A cover on a robot's wrist joint has to keep out dust and splashes (IP54), and this part seals it to the housing. The housing is a round wall, 75 mm outside and 69 inside, cut off on a plane tilted 11° from square, so that its rim is slightly longer than it is wide; the cover is 75 mm outside too, and its screws pull it down to a fixed gap of 2 mm. The cover comes off for service, and 90 seals are wanted each year.

Closed-cell foam suits a light printed cover: it seals at low pressure and takes up a rough surface, where solid rubber would bow the cover between its screws. It starts at 3 mm and is squeezed to the 2 mm gap, by a third.

The tilted cut stretches the rim to 75 / cos 11° = 76.4 in one direction. A round ring would leave part of the rim bare, so the outline is a slot shape, 75.8 × 74.6 outside and 69.7 × 68.6 inside. That keeps the outer edge inside the housing's, by 0.3 at the long ends, 0.2 at the sides and only 0.07 in between, where a slot shape is fuller than the rim's ellipse, so little foam bulges into view, and still covers the rest of the 3 mm wall.

The ring is flat and has no holes, because the screws stand inside it. It is cut from sheet, and glued to the housing so that it stays in place when the cover is lifted.

The part in OpenSCAD (millimetres):

```openscad
// Small gasket.

$fn = 192;

SEAM_SLANT = 11;
GASKET_T = 3;
SKIRT_WALL = 3;

d = 75;
room_d = d - 2 * SKIRT_WALL;

stretch = 1 / cos(SEAM_SLANT);
eps = 0.01;

module slot(width, height) {
    hull()
        for (side = [-1, 1])
            translate([side * (width - height) / 2, 0])
                circle(d = height);
}

difference() {
    linear_extrude(GASKET_T)
        slot(d * stretch - 0.6, d - 0.4);
    translate([0, 0, -eps])
        linear_extrude(GASKET_T + 2 * eps)
            slot(room_d * stretch - 0.6, room_d - 0.4);
}
```
